Under each motor of a 50 g toy quadcopter, a round holder ends in four springy legs that keep the motor in. Something must close this end, hold the legs together, and meet the floor on landing.

Datum: floor z = 0; mm.
- The legs end at z = 1. Their outside is 9.24 across there and 9.36 at z = 5.
- A low bead runs round them, 9.68 across at its peak, z = 2.9.
- Two motor leads of 0.6 turn inside the legs and must not be pinched or reach the floor.
- It is pushed on by hand, stays on in flight and in hard landings, and comes off for a motor change.
- Air from the propeller flows past, so keep it slim.
- 800,000 a year, from moulds that open straight.

It has to stretch over a bead, squeeze four legs and soften a landing, so I use an injection-moulded TPE cup.

The bore is 9.0 mm at the bottom and 9.08 mm at the mouth. On legs of 9.24 to 9.36 mm that is a stretch of about 3%, which presses them inward all round. A shallow groove inside takes the bead. The mould's core needs a matching ring, and the soft cup simply strips off it, so no side core is needed.

The cup is 5 mm high and 11.2 mm across at the mouth, with a wall of about 1 mm. The 1 mm floor fills the space between leg ends and ground and covers the leads. A 0.3 mm chamfer at the mouth starts it over the legs. The lower edge has a 1.2 mm radius, so it slides on carpet rather than catching.

The part in CadQuery (millimetres):

```python
"""Pod foot. Soft cap that closes a pod from below; it stretches over the bead, and keeps the legs closed under the motor."""

import math
import cadquery as cq

DRAFT, FINE_DRAFT = 1, 0.6
POD_BOTTOM = 1
FOOT_D, FOOT_H, FOOT_BORE = 11.2, 5, 9
BEAD_Z, BEAD_W, BEAD_H = 2.4, 1.6, 0.2  # round the legs; it keeps the foot on


def cone(d, z0, z1, draft):
    """Round, d across at z0, narrowing toward z1 by the draft (widening if that is negative)."""
    far = d / 2 - abs(z1 - z0) * math.tan(math.radians(draft))
    solid = cq.Solid.makeCone(d / 2, far, abs(z1 - z0), cq.Vector(0, 0, z0), cq.Vector(0, 0, z1 - z0))
    return cq.Workplane(obj=solid)


def bead(d):
    """The low ring that holds a foot, on a round of that diameter."""
    r = d / 2
    return (
        cq.Workplane("XZ")
        .polyline([
            (r - BEAD_H / 2, BEAD_Z - BEAD_W / 2),
            (r + BEAD_H - 0.03, BEAD_Z),
            (r + BEAD_H, BEAD_Z + BEAD_W / 3),
            (r - BEAD_H / 2, BEAD_Z + BEAD_W / 2),
        ])
        .close()
        .revolve(360, (0, 0, 0), (0, 1, 0))
    )


foot = (
    cone(FOOT_D, FOOT_H, 0, DRAFT)
    .faces("<Z").edges().fillet(1.2)
    .cut(cone(FOOT_BORE, POD_BOTTOM, FOOT_H, -FINE_DRAFT))
    .faces(">Z").edges(cq.selectors.RadiusNthSelector(0)).chamfer(0.3)
    .cut(bead(FOOT_BORE))
)

result = foot
```
